The user pushes a sliding knife board, a flat oak board on edge, by this handle. Work from the second-highest screw as datum, with x along the line of screws (upward positive), y square to it, and z out of the board.

Four countersunk 4 mm wood screws with 8 mm heads are at x = −102, −64, 0 and 83. The lowest goes into a separate rail, so the handle also bridges that joint. The travel is at 68° to the x axis, and the push is 60 N along it, toward −y. The oak swells and shrinks nearly along x.

A bare hand must close round the grip without touching the board. On the −y side a setting dial begins 22 mm from the screw line, near x = 80. On the +y side the board is clear for 50 mm. Nothing may stand more than 65 mm off the board. It will be used in a kitchen and wiped with a damp cloth. We need 1,000 a year.

One grey iron casting gives base, arms and grip together, and at 1,000 a year a sand pattern with a core under the grip is enough. It is painted.

The grip is 105 mm long and 21 mm thick at its belly, with cast dimples. Its axis is 46 mm off the board, which leaves 35 mm for the fingers and keeps the outside at 56.5 mm. I set it 33 mm toward +y, away from the dial. The arms leave about 95 mm between them for the hand.

The slanting arms are 49 mm long and 5.5 × 14 mm at the root. If all 60 N bent them the thin way, each would carry 30 × 49 / 71 = 21 MPa, which is little for iron.

The base is 209 × 24 × 5 mm. Four windows save weight, with a round boss left at each screw. The two middle screws locate the handle. The two outer ones sit in slots 2.5 mm longer than their width along x, so the oak can move without splitting. Edges are rounded and the base has 2° of draft.

The part in FreeCAD (millimetres):

```python
"""Handle."""

from math import asin, atan2, cos, degrees, radians, sin, sqrt, tan

import FreeCAD as App
import Part
from FreeCAD import Vector

DRAFT = 2
ROOT_R = 1.5
EDGE_R = 1
SCREW_D = 4
SCREW_HOLE = 4.5
SLIDE = 2.5  # slots under the outer screws' heads let the oak move across its grain
HANDLE_SCREW_X = (-102, -64, 0, 83)
BASE_W, BASE_T, BOSS_R, WINDOW_W, WINDOW_R = 24, 5, 10, 13, 4
WINDOWS = [(-102, -64), (-43, 0), (0, 43), (60, 83)]  # an end at a screw curves round its boss
GRIP_Y, GRIP_Z = 33, 46  # 35 of room for the fingers
ARM_X, ARM_SECTIONS = 49.5, [(-1, 3.5, 9.5, 19), (2.5, 8, 5.5, 18), (GRIP_Y, GRIP_Z, 4.2, 11)]  # y, z, thick, wide
BELLY_R, NECK_R, BEAD_R, KNOB_R, BEAD_X, GRIP_END = 10.5, 5.5, 6.8, 7.5, 34.5, 52.5
DIMPLE_ROWS, DIMPLE_PITCH, DIMPLE_STEP, DIMPLE_R, DIMPLE_H = 17, 3.5, 24, 1.6, 0.7  # the grip's cast texture
HANDLE_HOLES = [(x, 0) for x in HANDLE_SCREW_X]
HANDLE_ROUND, HANDLE_SLOTS = HANDLE_HOLES[1:3], HANDLE_HOLES[::3]

X_AXIS, Y_AXIS, Z_AXIS = Vector(1, 0, 0), Vector(0, 1, 0), Vector(0, 0, 1)


def drafted(arcs, height, draft):
    """A solid up from Z = 0 whose walls lean outwards by draft degrees.

    Its outline runs counterclockwise through arcs (x, y, radius, start, end),
    with straight lines between them; a hollow arc has its end below its start.
    """
    grow = height * tan(radians(draft))
    walls, slants = [], []
    for x, y, r, start, end in arcs:
        top_r = r + grow if end > start else r - grow
        slant = []
        for angle in (radians(start), radians(end)):
            slant.append((
                Vector(x + r * cos(angle), y + r * sin(angle), 0),
                Vector(x + top_r * cos(angle), y + top_r * sin(angle), height),
            ))
        line = Part.makeLine(*(slant[0] if end > start else slant[1]))
        walls.append(line.revolve(Vector(x, y, 0), Z_AXIS, abs(end - start)))
        slants.append(slant)
    for (_, (a, b)), ((c, d), _) in zip(slants, slants[1:] + slants[:1]):
        if (c - a).Length > 1e-6:
            walls.append(Part.Face(Part.makePolygon([a, c, d, b, a])))

    caps = []
    for z in (0, height):
        rim = [
            edge for wall in walls for edge in wall.Edges
            if all(abs(v.Z - z) < 1e-6 for v in edge.Vertexes)
        ]
        caps.append(Part.Face(Part.Wire(Part.sortEdges(rim)[0])))
    shell = Part.Shell(walls + caps)
    shell.sewShape()
    return Part.Solid(shell)


def slot_arcs(first, last, radius):
    """The outline of a slot along X between two centres."""
    return [(last, 0, radius, -90, 90), (first, 0, radius, 90, 270)]


def screw_slot(head, hole):
    """What a countersunk slot takes away: it lies along X, under Z = 0."""
    sink = (head - hole) / 2
    arcs = slot_arcs(-SLIDE / 2, SLIDE / 2, hole / 2)
    shank = drafted(arcs, head - sink, 0).translated(Vector(0, 0, -head))
    return drafted(arcs, sink, 45).translated(Vector(0, 0, -sink)).fuse(shank)


def tangent_arc(start, tangent, end):
    """An arc that leaves start along a unit tangent."""
    chord = end - start
    length = chord.Length
    lean = tangent + chord * (1 / length)
    middle = start + lean * (length / lean.dot(lean))
    return Part.Arc(start, middle, end).toShape()


def grip():
    """The swelling grip with its beads and dimples, along X."""
    belly = Part.Arc(
        Vector(2 - BEAD_X, NECK_R, 0), Vector(0, BELLY_R, 0), Vector(BEAD_X - 2, NECK_R, 0)
    ).toShape()
    bead_end = Vector(BEAD_X + 2, NECK_R, 0)
    flare_end = Vector(ARM_X - 4, KNOB_R - 0.5, 0)
    knob_end = Vector(GRIP_END, KNOB_R - 4, 0)
    bead = Part.Arc(Vector(BEAD_X - 2, NECK_R, 0), Vector(BEAD_X, BEAD_R, 0), bead_end).toShape()
    flare = tangent_arc(bead_end, X_AXIS, flare_end)
    knob = tangent_arc(flare_end, flare.tangentAt(flare.LastParameter), knob_end)
    end = Part.makeLine(knob_end, Vector(GRIP_END, 0, 0))
    axis = Part.makeLine(Vector(-GRIP_END, 0, 0), Vector(GRIP_END, 0, 0))
    side_edges = [bead, flare, knob, end]
    profile = Part.Wire(Part.sortEdges(
        [belly, *side_edges, axis, *[edge.mirror(Vector(0, 0, 0), X_AXIS) for edge in side_edges]]
    )[0])
    part = Part.Face(profile).revolve(Vector(0, 0, 0), X_AXIS, 360)

    cone = Part.makeCone(0, DIMPLE_R, DIMPLE_H, Vector(0, 0, -DIMPLE_H / 2))
    dimples = []
    for k in range(-(DIMPLE_ROWS // 2), DIMPLE_ROWS // 2 + 1):
        u = 0.5 + k * DIMPLE_PITCH / belly.Length
        u = belly.FirstParameter + u * (belly.LastParameter - belly.FirstParameter)
        point, tangent = belly.valueAt(u), belly.tangentAt(u)
        seat = App.Placement(
            Vector(point.x, 0, point.y - DIMPLE_H / 6),
            App.Rotation(Y_AXIS, -degrees(asin(tangent.y))),
        )
        for side in (0, 180):
            for n in range(k % 2 - 4, 5, 2):
                turn = App.Placement(
                    Vector(0, 0, 0), App.Rotation(X_AXIS, side + n * DIMPLE_STEP / 2)
                )
                dimple = cone.copy()
                dimple.Placement = turn.multiply(seat)
                dimples.append(dimple)
    return part.cut(dimples)


def window_end(x, side):
    """The arcs that close a window at x, on its +X (side 1) or -X (side -1) end."""
    if x in HANDLE_SCREW_X:
        r = 2
        rise = WINDOW_W / 2 - r
        reach = sqrt((BOSS_R + r) ** 2 - rise ** 2)
        lean = degrees(atan2(rise, reach))
        arcs = [
            (reach, -rise, r, -90, lean),
            (0, 0, BOSS_R, 180 + lean, 180 - lean),
            (reach, rise, r, -lean, 90),
        ]
    else:
        rise = WINDOW_W / 2 - WINDOW_R
        arcs = [(WINDOW_R, -rise, WINDOW_R, -90, 0), (WINDOW_R, rise, WINDOW_R, 0, 90)]
    turn = 0 if side > 0 else 180
    return [(x - side * u, side * v, r, a + turn, b + turn) for u, v, r, a, b in arcs]


def arm_section(x, y, z, thick, wide):
    """A rectangle with rounded corners, level at z."""
    u, v = thick / 2 - ROOT_R, wide / 2 - ROOT_R
    corners = [
        Part.makeCircle(ROOT_R, Vector(x + dx, y + dy, z), Z_AXIS, angle, angle + 90)
        for dx, dy, angle in ((u, v, 0), (-u, v, 90), (-u, -v, 180), (u, -v, 270))
    ]
    edges = []
    for corner, following in zip(corners, corners[1:] + corners[:1]):
        edges.append(corner)
        edges.append(Part.makeLine(
            corner.valueAt(corner.LastParameter), following.valueAt(following.FirstParameter)
        ))
    return Part.Wire(edges)


def handle_casting():
    first, *_, last = HANDLE_SCREW_X
    casting = drafted(slot_arcs(first, last, BASE_W / 2), BASE_T, -DRAFT)
    for start, end in WINDOWS:
        opening = drafted(window_end(end, 1) + window_end(start, -1), BASE_T, DRAFT)
        casting = casting.cut(opening)
    top_edges = [
        edge for edge in casting.Edges
        if all(abs(v.Z - BASE_T) < 1e-6 for v in edge.Vertexes)
    ]
    casting = casting.makeFillet(EDGE_R, top_edges)

    for x in (-ARM_X, ARM_X):
        sections = [arm_section(x, y, z, thick, wide) for y, z, thick, wide in ARM_SECTIONS]
        casting = casting.fuse(Part.makeLoft(sections, True, True))
    return casting.fuse(grip().translated(Vector(0, GRIP_Y, GRIP_Z)))


handle = handle_casting()
for x, y in HANDLE_ROUND:
    hole = Part.makeCylinder(SCREW_HOLE / 2, BASE_T, Vector(x, y, 0))
    sink = Part.makeCone(0, SCREW_D, SCREW_D, Vector(x, y, BASE_T - SCREW_D))
    handle = handle.cut(hole.fuse(sink))
for x, y in HANDLE_SLOTS:
    handle = handle.cut(screw_slot(2 * SCREW_D, SCREW_HOLE).translated(Vector(x, y, BASE_T)))

result = handle
Part.show(result)
```
